We need the large wheel of a 6 to 1 reduction that drives a toy drone's rotor. z = 0 is the face of the bronze bush flange above the wheel, 4.5 mm across. Rotor lift pulls the wheel up against that flange while it turns.

The pinion is brass with 9 teeth, module 0.4, 20 degree pressure angle and a profile shift of +0.3. Its axis is 12.6 mm away, and its teeth run from z = 0 to z = -3.5. The rotor shaft is 1.97 mm in diameter with a knurled foot that ends at z = -4.2. The wheel must stop the shaft there and hold it for good. With the shaft home, leave 0.15 mm between wheel and flange at mid float.

Peak torque is 8.5 mN m, at up to 5,900 rpm, with no grease after assembly. The surrounding cover leaves a radius of 12 mm. Every gram spins, so keep it light. Quantity: 400,000 a year.

Six times 9 teeth gives 54. The pinion's shift of +0.3 is answered by -0.3 on the wheel, which keeps the centres at 12.6 mm. At a pitch radius of 10.8 mm the peak torque is only 0.8 N at the teeth, so moulded acetal carries it on a 2.4 mm face and runs dry on brass.

Between a rim about 1 mm thick and the hub, the wheel thins to a 0.8 mm web with five 5 mm holes, to save spinning mass.

The hub is 4.2 mm across and level with the top of the teeth, so it is the hub that runs on the bush flange. Below, it extends past the web to give the knurl about 3.5 mm of grip. The bore is 0.02 mm tight and blind, and its 0.8 mm floor sets the shaft's depth without a gauge. The mould's pin gate sits in the middle of that closed end, so the melt spreads evenly to all sides. It flows round the five holes and joins again outside them; the weld lines that this leaves in the rim carry the 0.8 N with ease.

The part in build123d (millimetres):

```python
"""Main gear. z = 0 is the top of its teeth, 0.15 below the face of the bush flange at mid float; DECK_Z, SHAFT_Z and GEAR_TOP are heights in the whole drone."""

import math
from build123d import *

DECK_Z = 23  # the surface on which the bush flange seats
DRAFT = 1
ROOT_R = 0.4
LEAD_IN = 0.3
KNURL_PRESS = 0.02  # under a knurl, whose ridges bite deeper
MODULE = 0.4
WHEEL_TEETH = 54
PRESSURE_ANGLE = 20
SHIFT, ADDENDUM, DEDENDUM, THINNING = 0.3, 0.9, 1.25, 0.05
GEAR_W, GEAR_WEB, GEAR_RIM_R, GEAR_HUB_D = 2.4, 0.8, 9.2, 4.2
GEAR_HOLES, GEAR_HOLE_D, GEAR_HOLE_AT = 5, 5, 5.8
SHAFT_D = 2
SHAFT_Z = 18.3
SHAFT_PLAY = 0.03
BUSH_FLANGE_T = 0.5
END_FLOAT = 0.3  # the shaft's whole end float, of which half lies above the wheel at mid float; the shaft's length holds to 0.1
BORE_FLOOR = 0.8  # under the shaft's foot


def lean(height, angle=DRAFT):
    return abs(height) * math.tan(math.radians(angle))


def polar(r, angle):
    return r * math.cos(math.radians(angle)), r * math.sin(math.radians(angle))


def turned(*profile):
    """A solid of revolution about Z through (r, z) points."""
    with BuildPart() as body:
        with BuildSketch(Plane.XZ):
            Polygon(*profile, align=None)
        revolve(axis=Axis.Z)
    return body.part


def peg(d, z0, z1, draft=DRAFT, tip=0):
    """A round boss or pin, d across at z0, that narrows toward z1 and ends in a chamfer of tip."""
    r, way = d / 2 - lean(z1 - z0, draft), math.copysign(1, z1 - z0)
    end = [(r, z1 - way * tip), (r - tip, z1)] if tip else [(r, z1)]
    return turned((0, z0), (d / 2, z0), *end, (0, z1))


def recess(d, z0, z1):
    """A drafted round pocket, d across at its mouth z0, with a rounded corner at its floor."""
    with BuildPart() as room:
        add(peg(d, z0, z1))
        fillet(room.edges().group_by(Axis.Z)[-(z1 > z0)], ROOT_R)
    return room.part


def bore(d, z0, z1, draft=0, mouth=LEAD_IN):
    """The room of a hole that is entered at z0, with its lead-in."""
    way = math.copysign(1, z1 - z0)
    return turned((0, z0), (d / 2 + mouth, z0), (d / 2, z0 + way * mouth), (d / 2 - lean(z1 - z0, draft), z1), (0, z1))


GEAR_TOP = DECK_Z - BUSH_FLANGE_T - END_FLOAT / 2


def gear_plan(teeth, shift):
    """Involute spur teeth, the first one on +X."""
    angle, pitch_r = math.radians(PRESSURE_ANGLE), MODULE * teeth / 2
    base, tip, root = pitch_r * math.cos(angle), pitch_r + MODULE * (ADDENDUM + shift), pitch_r - MODULE * (DEDENDUM - shift)
    involute = lambda a: math.tan(a) - a
    at_base = (math.pi / 2 + 2 * shift * math.tan(angle) - THINNING / MODULE) / teeth + involute(angle)
    half = lambda r: math.degrees(at_base - involute(math.acos(min(base / r, 1))))
    start = max(base, root)
    with BuildSketch() as plan:
        with BuildLine():
            for k in range(teeth):
                middle, step = 360 * k / teeth, 360 / teeth
                for side in (-1, 1):
                    ThreePointArc(*(polar(r, middle + side * half(r)) for r in (start, (start + tip) / 2, tip)))
                    if root < base:
                        Line(*(polar(r, middle + side * half(r)) for r in (root, base)))
                Line(polar(tip, middle - half(tip)), polar(tip, middle + half(tip)))
                Line(polar(root, middle + half(root)), polar(root, middle + step - half(root)))
        make_face()
    return plan.sketch


depth = (GEAR_W - GEAR_WEB) / 2
with BuildPart() as gear:
    extrude(gear_plan(WHEEL_TEETH, -SHIFT), amount=GEAR_W, dir=(0, 0, -1))
    add(recess(2 * GEAR_RIM_R, 0, -depth), mode=Mode.SUBTRACT)
    add(recess(2 * GEAR_RIM_R, -GEAR_W, depth - GEAR_W), mode=Mode.SUBTRACT)
    add(peg(GEAR_HUB_D, -GEAR_W / 2, 0))
    add(peg(GEAR_HUB_D, -GEAR_W / 2, SHAFT_Z - BORE_FLOOR - GEAR_TOP))
    with PolarLocations(GEAR_HOLE_AT, GEAR_HOLES):
        Hole(GEAR_HOLE_D / 2)
    add(bore(SHAFT_D - SHAFT_PLAY - KNURL_PRESS, 0, SHAFT_Z - GEAR_TOP), mode=Mode.SUBTRACT)

result = gear.part
```
